Side wall of a console drawer's fixed chassis, 6,000 a year, right and left. Coordinates: x from the rack's centre, y back from the rack ear's face, z from mid-height.

It carries a ball slide, 35 high, whose outer face is at x 215.5 and whose spring tabs fill 0.4 more; M4 screws at y 85, 330, 515, z 0. From y 417 to 569 it also walls an electronics box: floor and lid are sheets with inner faces at z ±19.75, held by M3 screws at (x 197, y 432), (202.5, 509) and (202.5, 559). Mains enters this box, so the wall is earthed by a lead to an M3 weld stud, 8 long, on its inner face at y 550, z 0.

Outside is a rail: guide strips reach in to x 217.9 beyond z ±10.5, and a bracket to x 219.4 between them; the bracket's screw collars, 5.5 across at z ±6.2, reach x 218.1. Two pressed-in 7.1 mm runners sit at y 47, z ±6.6. The ear takes the M6 hole at x 232.55, z 0; the rail's ears start at z ±10.

A lock cam, 2 thick and 10 wide, turns about x 196, z 1 at y 13.3 to 15.3. Its tip reaches x 215.3 and must catch here. The open drawer puts 33 N m into the slide.

One bent sheet can be slide mount, box wall, rack ear and lock keeper at once. I use 1.5 mm DC01 steel, blanked and bent, then brushed at the edges and powder coated. The earth stud, not drawn here, is welded on before the coat, and its end is kept bare.

The wall runs at x 215.9 to 217.4, half a millimetre inside the guide strips. The cam would stop 0.6 short of it, so the front is joggled in to x 213, where the cam engages 2.3 mm. The slot there is 4 wide, a millimetre more than the cam on each face. It is 23 high and centred on mid-height, so the piece also works turned over on the other side.

The slide screws go into M4 collars drawn outward at mid-height, where there is room for their 1.3 mm. The end screws are 430 apart, so 33 N m is about 77 N on each.

Behind y 419, flanges turn in at top and bottom with tapped M3 collars for floor and lid. A short return closes the rear corner. The ear is 15 high, clear of the rail's ears.

CAD program (FreeCAD, mm):

```python
"""Chassis side. Carries a slide and walls the rear box; the lock's cam enters its cheek behind the middle ear."""

import math

import FreeCAD as App
import Part
from FreeCAD import Vector

HEIGHT, DEPTH, BODY_X = 43.5, 569, 217.4
MID = HEIGHT / 2
EAR_TIP = 241.3
EAR_HOLE = 232.55
EAR_SLOT = (10, 6.6)
EAR_L = 15.8
THICK = 1.5
STOUT = 2
BREAK = 0.25  # cut edges that a hand meets are broken so far
RAIL_SCREWS = [47 + 53 * i for i in range(4)]
RAIL_PLAY = 0.5
RUNNERS = [(RAIL_SCREWS[0], z) for z in (-6.6, 6.6)]
CHEEK_X, JOGGLE, BOX_FRONT, BOX_FLANGE = 213, (24, 32), 417, 191
SIDE_X, SIDE_Z = BODY_X - THICK, MID - THICK - RAIL_PLAY
OUTER_SCREWS = (85, 330, 515)
BOX_X = 207.5
SIDE_SCREWS = ((197, 432), (202.5, 509), (202.5, 559))
CAM_Y = 13.3


def rounded(corners):
    """Flat face inside an outline, given as (corner, radius) pairs."""
    bends = []
    for (a, _), (p, r), (b, _) in zip(corners[-1:] + corners[:-1], corners, corners[1:] + corners[:1]):
        u, v = (a - p).normalize(), (b - p).normalize()
        half = u.getAngle(v) / 2
        reach = r / math.tan(half)
        middle = p + (u + v).normalize() * (r / math.sin(half) - r)
        bends.append((p + u * reach, middle, p + v * reach, r))
    edges = []
    last = bends[-1][2]
    for start, middle, end, r in bends:
        edges.append(Part.LineSegment(last, start).toShape())
        if r:
            edges.append(Part.Arc(start, middle, end).toShape())
        last = end
    return Part.Face(Part.Wire(edges))


def fold(path, run, t):
    """Sheet bent along a path square to the axis; the metal lies to the left of the path."""
    axis = Vector(run).normalize()
    ways = [(b - a).normalize() for a, b in zip(path, path[1:])]
    lefts = [axis.cross(w) for w in ways]
    far = [p + (a + b) * (t / (1 + a.dot(b))) for p, a, b in zip(path, lefts[:1] + lefts, lefts + lefts[-1:])]
    radii = [2 * t if a.cross(b).dot(axis) > 0 else t for a, b in zip(ways, ways[1:])]
    near_side = list(zip(path, [0] + radii + [0]))
    far_side = list(zip(far, [0] + [3 * t - r for r in radii] + [0]))
    return rounded(near_side + far_side[::-1]).extrude(run)


def brushed(sheet):
    """The piece with its cut edges broken along both faces of the sheet, through every bend; round holes stay square."""
    skin, arrises = sorted(sheet.Faces, key=lambda f: f.Area)[-2:], []
    for face in skin:
        for edge in face.Edges:
            start = edge.valueAt(edge.FirstParameter)
            other = next(f for f in sheet.ancestorsOfType(edge, Part.Face) if not f.isSame(face))
            normal = face.normalAt(*face.Surface.parameter(start))
            if abs(normal.dot(other.normalAt(*other.Surface.parameter(start)))) > 0.99:
                if not any(other.isSame(f) for f in skin):
                    skin.append(other)
            elif len(edge.Vertexes) == 2:
                out = normal * BREAK
                aside = normal.cross(edge.tangentAt(edge.FirstParameter)) * BREAK
                profile = Part.Face(
                    Part.makePolygon([start + out, start + aside, start - out, start - aside, start + out])
                )
                curve = edge.Curve
                if isinstance(curve, Part.Line):
                    arrises.append(profile.extrude(edge.valueAt(edge.LastParameter) - start))
                else:
                    angle = math.degrees(edge.LastParameter - edge.FirstParameter)
                    arrises.append(profile.revolve(curve.Center, curve.Axis, angle))
    for arris in arrises:
        sheet = sheet.cut(arris)
    return sheet.removeSplitter()


def collars(sheet, places, way, d):
    """Tapped collars, drawn through the sheet from these places."""
    length = THICK + (1 if d == 3 else 1.3)
    outside = [Part.makeCylinder((d + THICK) / 2, length, p, way) for p in places]
    bore = [Part.makeCylinder(d / 2, THICK + 2, p, way) for p in places]
    return sheet.fuse(outside).cut(bore)


x, z, web = SIDE_X, SIDE_Z, SIDE_Z - 2 * THICK

side = fold(
    [
        Vector(BOX_X + 0.5, DEPTH - THICK, -web),
        Vector(x, DEPTH - THICK, -web),
        Vector(x, JOGGLE[1], -web),
        Vector(CHEEK_X, JOGGLE[0], -web),
        Vector(CHEEK_X, 2 * THICK, -web),
    ],
    Vector(0, 0, 2 * web),
    THICK,
)
side = side.fuse(
    fold(
        [Vector(CHEEK_X, 9, -7.5), Vector(CHEEK_X, 0, -7.5), Vector(EAR_HOLE, 0, -7.5)],
        Vector(0, 0, 15),
        THICK,
    )
)

# Slotted tab for an M6 rack screw
ear = rounded(
    [
        (Vector(EAR_TIP - EAR_L, 0, -7.5), 2),
        (Vector(EAR_TIP, 0, -7.5), 2),
        (Vector(EAR_TIP, 0, 7.5), 2),
        (Vector(EAR_TIP - EAR_L, 0, 7.5), 2),
    ]
).extrude(Vector(0, THICK, 0))
end, r = EAR_SLOT[0] / 2, EAR_SLOT[1] / 2
left, right = EAR_HOLE - end + r, EAR_HOLE + end - r
slot = Part.Wire(
    [
        Part.LineSegment(Vector(left, 0, -r), Vector(right, 0, -r)).toShape(),
        Part.Arc(Vector(right, 0, -r), Vector(right + r, 0, 0), Vector(right, 0, r)).toShape(),
        Part.LineSegment(Vector(right, 0, r), Vector(left, 0, r)).toShape(),
        Part.Arc(Vector(left, 0, r), Vector(left - r, 0, 0), Vector(left, 0, -r)).toShape(),
    ]
)
side = side.fuse(ear).cut(Part.Face(slot).extrude(Vector(0, THICK, 0)))

back = DEPTH - 2 * THICK
side = side.fuse(
    fold(
        [
            Vector(BOX_FLANGE, back, -z),
            Vector(BODY_X, back, -z),
            Vector(BODY_X, back, z),
            Vector(BOX_FLANGE, back, z),
        ],
        Vector(0, BOX_FRONT + 2 - back, 0),
        THICK,
    )
)
for s in (1, -1):
    side = collars(side, [Vector(*p, s * z) for p in SIDE_SCREWS], Vector(0, 0, -s), 3)

reliefs = [Part.makeBox(THICK, 2, 1, Vector(x, BOX_FRONT, s * (web - 0.5) - 0.5)) for s in (1, -1)]
side = side.cut(reliefs)

side = collars(side, [Vector(x, y, 0) for y in OUTER_SCREWS], Vector(1, 0, 0), 4)
side = side.cut([Part.makeCylinder(7.1 / 2, THICK, Vector(x, *p), Vector(1, 0, 0)) for p in RUNNERS])
side = side.cut(Part.makeBox(x - CHEEK_X, 4, 23, Vector(CHEEK_X, CAM_Y + STOUT / 2 - 2, -11.5)))

result = brushed(side.removeSplitter())
Part.show(result)
```
